Each processor card has two of these, 6,000 a year, to take a USB type A plug of 12 × 4.5 mm and supply it with 5 V at 0.5 A. The socket sits on a board that begins 3 mm behind the face of a 1.2 mm steel wall, and reaches into an opening of 14.1 × 6.7 mm centred 4.1 mm above the board's top. Its shell has to touch the opening's edge for earthing, and a second socket is centred 16.5 mm to one side.

The port is centred 4.1 mm up, so the shell can't simply lie on the board. A foot as wide as the shell fills the space below it, starting 3 mm back where the board begins. In front of that the shell reaches forward alone, flush with the wall's face.

The shell is 13.1 × 5.7 mm, which leaves 0.5 mm to the opening all round. Two spring tabs on top and one at each side span the gap and earth the shell at the wall.

Inside is a cavity of 12.5 × 5.12 mm, 9 mm deep, for the 12 × 4.5 mm plug. The contact tongue is 11.1 mm wide and 1.84 mm thick. It lies above the middle, so a plug goes in only one way up, and starts 0.5 mm inside the mouth, where it is protected. The part is a bought, nickel-finished type.

CAD program (CadQuery, mm):

```python
"""USB socket. USB type A, for a plug of 12 x 4.5."""

import cadquery as cq

SHEET = 1.2
USB_Z = 10.5
USB_W = 13.1
USB_H = 5.7
USB_DEPTH = 14
PORT_PLAY = 1  # the shells' earthing tabs span this gap
BOARD_T = 2.4
STANDOFF_H = 4
TOP = STANDOFF_H + BOARD_T
SIDES = (-1, 1)


def earth_tab(face, width):
    """A spring tab on a port's shell, rising from its face at y. It is drawn as it bears on the wall's opening, and stands 0.5 higher when free."""
    slope, end = PORT_PLAY / 2 / (SHEET - face), SHEET + 1.5
    rise = slope * (end - face)
    return (
        cq.Workplane("YZ")
        .polyline([(face, 0), (end, rise), (end, rise - 0.2), (face, -0.2)])
        .close()
        .extrude(width / 2, both=True)
    )


z = USB_Z - TOP
low = (True, False, False)
usb = cq.Workplane("XY", origin=(0, 0, z - USB_H / 2)).box(USB_W, USB_DEPTH, USB_H, centered=low)
usb = usb.union(cq.Workplane("XY", origin=(0, 3, 0)).box(USB_W, USB_DEPTH - 3, z, centered=low))
usb = usb.cut(cq.Workplane("XY", origin=(0, 0, z - 2.56)).box(12.5, 9, 2 * 2.56, centered=low))
usb = usb.union(cq.Workplane("XY", origin=(0, 0.5, z + 0.1)).box(11.1, 8.5, 1.84, centered=low))

tab = earth_tab(0, 2.5)
for s in SIDES:
    usb = usb.union(tab.translate((s * USB_W / 4, 0, z + USB_H / 2)))
    usb = usb.union(tab.rotate((0, 0, 0), (0, 1, 0), 90 * s).translate((s * USB_W / 2, 0, z)))

result = usb
```
